We need the piece that closes the back of a servo motor and carries its rear ball bearing. Measure from the axis and the face on the housing, forward positive.

- Housing: 129 mm square, register 121 H6 and 5.8 deep, M5 threads 16 deep at (57, 35) and its quarter turns. M8 bolts with 16 mm washers pass at (±51.3, ±51.3).
- Bearing: 47 outside, from -6 to +8. Its outer ring must slide but not creep round. A spring in the 2 mm behind it pushes with 180 N. Radial load is 260 N.
- Encoder: feet at -14, M3 screws at (±30, 0).
- Cover: seat at -11, bore 69.9, M4 screws at (36.5, 24) and its quarter turns, entering 7 mm.
- A 12 mm shaft passes through.

The winding starts at +15. Outside is coolant spray, IP65. 20,000 a year.

The bearing must run true to the housing, so spigot and bearing bore are both turned on one A380 die casting.

The spigot is 120.99 mm and 5.5 long, so the joint face seats before the spigot bottoms. Its groove takes a 1.5 mm O-ring with 1.2 mm of room, a 20 % squeeze. The bearing bore is 47.02, which lets the ring slide. A second O-ring in the middle of that bore stops it creeping. It is too soft to centre the ring against 260 N, so the loaded ring lies on the bore, 0.01 mm off centre.

The wall is 4 mm. Eight 3 mm ribs tie the hub to the spigot, and four of them run through the cover screws' bosses. Those holes are drilled 11 deep and stay blind, so no water follows the threads. Pockets outside the spigot keep the casting's walls even.

A raised face 69.6 across and 3 high centres the cover and seats the encoder. The corners are notched for the mounting bolts. The M5 heads sink into 5.5 mm counterbores.

The model, in CadQuery:

```python
"""Rear shield. Origin: the middle of the face that lies on the housing."""

import math
import cadquery as cq

FLANGE = 130
STOCK = 0.5  # on cast faces that are machined
DRAFT_OUT = 1.5
DRAFT_IN = 2.5
CAST_R, ROOT_R = 1.5, 0.6
TAP_DRILL = {3: 2.5, 4: 3.3, 5: 4.2, 6: 5}
CLEARANCE = {3: 3.4, 4: 4.5, 5: 5.5}
DRILL_POINT = 140
ORING_GROOVE_D = 118.6
ORING_GROOVE_W = 2
ORING_LAND = 1.3
HOUSING_HALF = 64.5
NOTCH, NOTCH_ROOT = 42, 48  # the corners are open for the mounting bolts and their 16 mm washers
PORT = (57, 35)  # the shield screws stand in a pinwheel
SPIGOT_D, SPIGOT_L, SPIGOT_BORE = 120.99, 5.5, 114  # 121 h6: it centres the bearing in the housing's register
CBORE_D, CBORE_DEPTH = 9.5, 5.5
RIBS, RIB_T = 8, 3
SIDE_POCKET = [(59.2, 17.5, 1.1), (62, 17.5, 1.1), (62, 28, 1.1), (55.3, 28, 1.1)]
SHIELD_POCKET = [(17.5, 59.2, 1.1), (28, 55.3), (39.5, 48, 1.1), (39.5, 62, 1.1), (17.5, 62, 1.1)]
BOSS_D = 9
SHIELD_T, SHIELD_WALL = 11, 4
REAR_BEARING = (20, 47, 14, 28.6)  # 6204
REAR_BORE_PLAY, REAR_FLOOR_Z, REAR_HUB_D, REAR_HUB_Z = 0.02, -8, 55, 9.5
CREEP_GROOVE_D = 49.4
WAVE_GAP = 2
PLATEAU_D, PLATEAU_H, SHAFT_HOLE_D = 69.6, 3, 14  # pilot of the cover
COVER_THREAD, COVER_DRILLED, COVER_BOSS_Z = 9, 11, 2.5
COVER_SCREW = (36.5, 24)
CHAMFER = 0.5
ENCODER_PCD = 60
CREEP_GROOVE_Z = REAR_FLOOR_Z + WAVE_GAP + REAR_BEARING[2] / 2


def tan(degrees):
    return math.tan(math.radians(degrees))


def turned(point, degrees):
    """The point turned about the origin; a corner radius after x and y is kept."""
    c, s = math.cos(math.radians(degrees)), math.sin(math.radians(degrees))
    return (point[0] * c - point[1] * s, point[0] * s + point[1] * c, *point[2:])


def around(point, count, start=0):
    return [turned(point, start + k * 360 / count) for k in range(count)]


PORTS = around(PORT, 4)
COVER_SCREWS = around(COVER_SCREW, 4)
ENCODER_SCREWS = around((ENCODER_PCD / 2, 0), 2)


def outline(points):
    """A polygon as a wire; a third number rounds that corner."""
    wire = cq.Wire.makePolygon([cq.Vector(p[0], p[1], 0) for p in points], close=True)
    for radius in sorted({r for p in points for r in p[2:]}):
        spots = [p[:2] for p in points if p[2:] == (radius,)]
        corners = [v for v in wire.Vertices() if any(math.dist((v.X, v.Y), s) < 1e-5 for s in spots)]
        wire = wire.fillet2D(radius, corners)
    return wire


def revolved(points):
    """A round piece from half its section, as (radius, z) corners."""
    return cq.Workplane("XZ").polyline(points).close().revolve(360, (0, 0, 0), (0, 1, 0))


def rectangle(x0, x1, y0, y1):
    return [(x0, y0), (x1, y0), (x1, y1), (x0, y1)]


def drafted(d, z0, z1, draft):
    """A cone that is d across at z0 and narrows toward z1."""
    return revolved([(0, z0), (d / 2, z0), (d / 2 - abs(z1 - z0) * tan(draft), z1), (0, z1)])


def pocket(points, z0, z1, draft=DRAFT_IN):
    """A prism that has this outline at z0 and narrows toward z1."""
    wide = outline(points)
    narrow = wide.offset2D(-abs(z1 - z0) * tan(draft), "intersection")[0]
    prism = cq.Solid.makeLoft([wide.moved(cq.Location((0, 0, z0))), narrow.moved(cq.Location((0, 0, z1)))])
    return cq.Workplane(obj=prism)


def tapped(size, thread, drilled):
    """The room of a tapped hole that enters at z = 0 toward -Z."""
    core = TAP_DRILL[size] / 2
    return revolved([(0, 0), (size / 2, 0), (size / 2, -thread), (core, -thread), (core, -drilled),
                     (0, -drilled - core / tan(DRILL_POINT / 2))])


def shield_outline(radius=1):
    return [turned(p, quarter) for quarter in (0, 90, 180, 270) for p in
            [(HOUSING_HALF, NOTCH, radius), (NOTCH_ROOT, NOTCH, radius), (NOTCH, NOTCH_ROOT, radius), (NOTCH, HOUSING_HALF, radius)]]


def spigot_profile():
    """The turned outside of a shield's spigot, from its joint face to its tip, with the O-ring's groove."""
    r, floor = SPIGOT_D / 2, ORING_GROOVE_D / 2
    return [(r, 0), (r, ORING_LAND), (floor, ORING_LAND), (floor, ORING_LAND + ORING_GROOVE_W), (r, ORING_LAND + ORING_GROOVE_W),
            (r, SPIGOT_L - 1), (r - 0.4, SPIGOT_L)]


def cored(points, mouth, floor):
    """The room of a cast pocket, with its floor rounded into its walls."""
    return pocket(points, mouth, floor).edges("<Z").fillet(ROOT_R)


def hub_room(hub_d, floor, mouth, rib_top, screws, boss_top):
    """The room between a shield's hub and its spigot, less eight ribs, of which four run through the screws' bosses."""
    lean = abs(mouth - floor) * tan(DRAFT_IN)
    room = revolved([(hub_d / 2, mouth), (hub_d / 2 + lean, floor), (SPIGOT_BORE / 2 - lean, floor), (SPIGOT_BORE / 2, mouth)])
    rib = pocket(rectangle(hub_d / 2 - 2, SPIGOT_BORE / 2 + 2, -RIB_T / 2, RIB_T / 2), floor, rib_top)
    start = math.degrees(math.atan2(screws[0][1], screws[0][0]))
    for k in range(RIBS):
        room = room.cut(rib.rotate((0, 0, 0), (0, 0, 1), start + k * 360 / RIBS))
    boss = drafted(BOSS_D, floor, boss_top, DRAFT_OUT)
    for x, y in screws:
        room = room.cut(boss.translate((x, y, 0)))
    return room.edges("<Z").fillet(2 * ROOT_R)


def shield_casting():
    back, floor = -SHIELD_T - STOCK, SHIELD_WALL - SHIELD_T
    plateau, hub_end = back - PLATEAU_H, REAR_HUB_Z + STOCK
    casting = (
        pocket(shield_outline(CAST_R), STOCK, back, DRAFT_OUT)
        .edges("<Z").fillet(1)
        .union(drafted(SPIGOT_D + 3 * STOCK, STOCK, STOCK + SPIGOT_L, DRAFT_IN))
        .union(drafted(PLATEAU_D + 3 * STOCK, back, plateau, 2 * DRAFT_IN))
    )
    # The room round the bearing hub, with ribs and bosses for the cover's screws
    casting = casting.union(drafted(REAR_HUB_D + 4, STOCK, hub_end, 0))
    for x, y in COVER_SCREWS:
        casting = casting.union(drafted(BOSS_D + 2, STOCK, COVER_BOSS_Z, 0).translate((x, y, 0)))
    casting = casting.cut(hub_room(REAR_HUB_D, floor, hub_end, 0, COVER_SCREWS, COVER_BOSS_Z))
    for room in (cored(SHIELD_POCKET, STOCK, floor), cored(SIDE_POCKET, STOCK, floor)):
        for quarter in (0, 90, 180, 270):
            casting = casting.cut(room.rotate((0, 0, 0), (0, 0, 1), quarter))
    # Cored holes
    casting = casting.cut(drafted(REAR_BEARING[1] - STOCK, hub_end, REAR_FLOOR_Z + STOCK, DRAFT_IN))
    casting = casting.cut(drafted(SHAFT_HOLE_D - STOCK, REAR_FLOOR_Z + STOCK, plateau, DRAFT_IN))
    for x, y in PORTS:
        casting = casting.cut(drafted(CBORE_D - 2 * STOCK, back, back + CBORE_DEPTH, 2 * DRAFT_IN).translate((x, y, 0)))
    return casting


def shield_bore():
    """From the bearing's mouth to the shaft's hole."""
    seat = (REAR_BEARING[1] + REAR_BORE_PLAY) / 2
    return [(seat + 0.3, REAR_HUB_Z), (seat, REAR_HUB_Z - 0.8), (seat, REAR_FLOOR_Z), (SHAFT_HOLE_D / 2, REAR_FLOOR_Z), (SHAFT_HOLE_D / 2, -SHIELD_T - PLATEAU_H)]


def shield_back():
    """From the encoder's seat outward over the cover's pilot to the rear face."""
    pilot, plateau = PLATEAU_D / 2, -SHIELD_T - PLATEAU_H
    return [(pilot - CHAMFER, plateau), (pilot, plateau + CHAMFER), (pilot, -SHIELD_T)]


def creep_groove():
    """Its two walls, in the middle of the rear bearing's seat."""
    return CREEP_GROOVE_Z - ORING_GROOVE_W / 2, CREEP_GROOVE_Z + ORING_GROOVE_W / 2


# All that the lathe leaves
shield = shield_casting().intersect(
    revolved([(FLANGE, 0), *spigot_profile(), (SPIGOT_BORE / 2 - 5, SPIGOT_L), (SPIGOT_BORE / 2 - 5, REAR_HUB_Z),
              *shield_bore(), *shield_back(), (FLANGE, -SHIELD_T)])
)
shield = shield.cut(revolved(rectangle(0, CREEP_GROOVE_D / 2, *creep_groove())))

# The rear face, seen from behind: its local x is Y and its local y is X
rear = cq.Workplane("YX", origin=(0, 0, -SHIELD_T))
shield = (
    shield.copyWorkplane(rear)
    .pushPoints([(y, x) for x, y in PORTS])
    .cboreHole(CLEARANCE[5], CBORE_D, CBORE_DEPTH)
)
cover_hole = tapped(4, COVER_THREAD, COVER_DRILLED).rotate((0, 0, 0), (1, 0, 0), 180)
for x, y in COVER_SCREWS:
    shield = shield.cut(cover_hole.translate((x, y, -SHIELD_T)))
shield = shield.cut(
    cq.Workplane("XY").pushPoints(ENCODER_SCREWS).circle(3 / 2).extrude(-(SHIELD_T + PLATEAU_H))
)

result = shield
```
